A truck's deck lies almost 5 m above the ground and is fenced by handrails. This is the knee-high member that stops a person slipping under the top rail.

- It spans two upright round posts of 42 mm diameter, 900 mm apart between axes. Take the left post's axis as datum.
- It lies level, 475 mm above the posts' feet, and is joined permanently to both.
- It must carry 1 kN at mid-span, from a person leaning or stepping on it.
- It stands outdoors in dust and wash water, and is painted with the railing.
- Need: 510 a year, all alike, so fitting time at the welding jig matters.

Round tube of S355, 34 mm across with a 3 mm wall, is thinner than the 42 mm posts, so its whole end can land on the post's curve.

Between the posts' faces the span is 858 mm. A load of 1 kN in the middle gives 0.215 kN m; on a section modulus of 2,084 mm³ that is 103 MPa, even with the ends taken as free to turn.

The tube is sawn to 874 mm, which stops 13 mm short of each post's axis. Both ends are then coped with a 42 mm cutter. The fishmouth seats round the post, so the bar finds its own place in the jig and the weld has no wide gap to fill. Both copes face the same way, and the bar fits either way round.

The part in build123d (millimetres):

```python
"""Guard bar, drawn along z from its left sawn end; the left post's axis lies at z = -13, and x points up."""

from math import cos, radians, sin
from build123d import *

RAIL_TUBE = (42, 3)
BAR_TUBE = (34, 3)
GUARD_BAY = 900
BAR_SHORT = 13
UP = (0, 0, 1)
LEFT = (1, 0, 0)
BEHIND = (0, 1, 0)
STANDING = (Align.CENTER, Align.CENTER, Align.MIN)


def axis(origin, z, x=None):
    """A place whose z points along z."""
    z = Vector(z).normalized()
    x = Vector(x or (BEHIND if abs(z.X) > 0.9 else LEFT))
    return Location(Plane(Vector(origin), x_dir=x - z * x.dot(z), z_dir=z))


def section(size):
    """Round bar (d,), tube (d, wall) or hollow section (w, h, wall)."""
    with BuildSketch() as sketch:
        if len(size) == 3:
            w, h, wall = size
            RectangleRounded(w, h, 2 * wall)
            RectangleRounded(w - 2 * wall, h - 2 * wall, wall, mode=Mode.SUBTRACT)
        else:
            Circle(size[0] / 2)
            if len(size) == 2:
                Circle(size[0] / 2 - size[1], mode=Mode.SUBTRACT)
    return sketch.sketch


def bar(size, length, start=0, end=0):
    """A sawn length of stock from z = 0; a mitre moves the cut along z by its tangent times x."""
    extrude(Pos(0, 0, -size[0]) * section(size), length + 2 * size[0], dir=UP)
    split(bisect_by=Plane((0, 0, 0), z_dir=(-sin(radians(start)), 0, cos(radians(start)))), keep=Keep.TOP)
    split(bisect_by=Plane((0, 0, length), z_dir=(-sin(radians(end)), 0, cos(radians(end)))), keep=Keep.BOTTOM)


def drilled(d, depth, places, home=Location()):
    """Holes from the given places along their -z; home is where the piece stands among them."""
    with Locations(*[home.inverse() * place * Pos(0, 0, -depth) for place in places]):
        Cylinder(d / 2, depth, align=STANDING, mode=Mode.SUBTRACT)


def cope(at, along):
    """The fishmouth where a tube meets a rail or post."""
    drilled(RAIL_TUBE[0], 200, [axis(at, along) * Pos(0, 0, 100)])


bay = GUARD_BAY
slope = 0

a = radians(slope)
with BuildPart() as part:
    bar(BAR_TUBE, (bay - 2 * BAR_SHORT) / cos(a), -slope, -slope)
    for z in (-BAR_SHORT, bay - BAR_SHORT):
        cope((0, 0, z / cos(a)), (cos(a), 0, -sin(a)))

result = part.part
```
